Each of a service robot's two drive wheels hangs on a gearmotor that must slide up and down by 22 mm on two upright 12 mm rods, and this part joins the gearmotor to the rods; 300 are needed a year. Taking the wheel's axis and the gearhead's mounting face as datum, the gearhead is 80 mm square with a 36 mm pilot and four M5 screws on a 94 mm circle, the rods stand 68 mm to either side and 4 mm towards the motor, and beyond the face the wheel's 30 mm hub begins at 7 mm and its rim at 13 mm. On each rod runs a flanged ball bushing, 21 mm in diameter and 57 mm long with two M4 screws 32 mm apart, and a 27 mm spring presses down at axle height; the tyre carries up to 141 N, 37 mm outboard of the rods, and the gearmotor's peak torque is 11 N m.

Gearhead and both bushings must stay square to each other, so one milled block of 6061 holds all three. A welded bracket would need machining after welding anyway.

The block is 28 mm thick, just enough to seat the 27 mm springs on its wings. An 81 mm wide channel, 18 mm deep, lets the gearhead sit between the wings, which brings the rods close to the wheel's load. The web that remains is 10 mm thick: it gives the M5 screws two diameters of thread and stays 3 mm clear of the rim; the hub turns in its 36 mm opening. At 11 N m each screw sees 11 / (4 × 0.047) = 59 N.

The wings are 28 mm high. Their 21 mm seats are bored right through from below, in one set-up with the M4 threads, so both bushings run parallel. Chamfers of 0.4 mm lead the bushings and the pilot in, and 5.5 mm radii at the wing roots suit a common cutter.

The part in build123d (millimetres):

```python
"""Wheel carrier. Takes the gearhead in a channel between two wings. A ball bushing slips into each wing from below, and two screws hold its flange.
The wheel's axis is z, which points to the wheel, and y is up; the gearhead's mounting face is at z = 18."""

import math
from build123d import *

def circle_of(diameter, count, start=0):
    return [(diameter / 2 * math.cos(t), diameter / 2 * math.sin(t)) for t in (math.radians(start + 360 * k / count) for k in range(count))]


COARSE = {3: 0.5, 4: 0.7, 5: 0.8, 6: 1, 8: 1.25}  # pitches, ISO 261
CARRIER_T = 28
CARRIER_WEB = 10
CARRIER_EDGE = 0.4
FRAME, FRAME_PLAY, WING, WING_H, WING_ROOT = 80, 1, 90, 28, 5.5
CHANNEL = CARRIER_T - CARRIER_WEB  # the gearhead sits this deep between the wings
GEARHEAD_HOLES, GEARHEAD_PILOT = circle_of(94, 4, 45), 36  # 80 mm gearhead frame
ROD_Y = 68
BUSH_D = 21
BUSH_SCREWS = (-16, 16)
BUSH_SEAT, BUSH_THREAD = BUSH_D + 0.01, 10  # the middle of H7


def turned(*profile):
    """A solid of revolution about z from its (radius, z) corners."""
    return Solid.revolve(Face(Wire.make_polygon([(r, 0, z) for r, z in profile])), 360, Axis.Z)


def drilled(holes, z0, z1):
    """Cylinders along z for a list of (diameter, places)."""
    return [Solid.make_cylinder(d / 2, z1 - z0, Plane((x, y, z0))) for d, places in holes for x, y in places]


def blind_thread(plane, d, depth):
    """A tapped hole sunk from a plane: the thread, and the core hole beyond."""
    core = (d - COARSE[d]) / 2
    floor = -depth - 3 * COARSE[d]
    return plane * turned((0, 0), (d / 2, 0), (d / 2, -depth), (core, -depth), (core, floor), (0, floor - 0.6 * core))


def carrier_outline():
    with BuildSketch() as outline:
        RectangleRounded(FRAME, FRAME, 3)
        Rectangle(2 * WING, WING_H, align=(Align.CENTER, Align.MAX))
        fillet([v for v in outline.vertices() if abs(v.Y) < WING_H + 1 and abs(v.X) < WING - 1], WING_ROOT)
        fillet([v for v in outline.vertices() if abs(v.X) > WING - 1], 1)
    return outline.sketch


BUSH_SEATS = [(x, -WING_H, CARRIER_T / 2) for x in (-ROD_Y, ROD_Y)]
BUSH_THREADS = [(x + step, y, z) for x, y, z in BUSH_SEATS for step in BUSH_SCREWS]

with BuildPart() as carrier:
    with BuildSketch():
        add(carrier_outline())
    extrude(amount=CARRIER_T)
    with BuildSketch():
        Rectangle(2 * WING, FRAME)
        with GridLocations(FRAME + FRAME_PLAY + WING, 0, 2, 1):
            Rectangle(WING, WING_H, align=(Align.CENTER, Align.MAX), mode=Mode.SUBTRACT)
    extrude(amount=CHANNEL, mode=Mode.SUBTRACT)
    add(drilled([(GEARHEAD_PILOT, [(0, 0)]), (5, GEARHEAD_HOLES)], CHANNEL, CARRIER_T), mode=Mode.SUBTRACT)
    with Locations(*(Plane(seat, z_dir=(0, -1, 0)) for seat in BUSH_SEATS)):
        Hole(BUSH_SEAT / 2, WING_H)
    add([blind_thread(Plane(place, z_dir=(0, -1, 0)), 4, BUSH_THREAD) for place in BUSH_THREADS], mode=Mode.SUBTRACT)
    mouths = [(0, 0, CHANNEL), *BUSH_SEATS]
    chamfer([e for e in carrier.edges().filter_by(GeomType.CIRCLE) if any((e.arc_center - mouth).length < 0.01 for mouth in mouths)], CARRIER_EDGE)

result = carrier.part
```
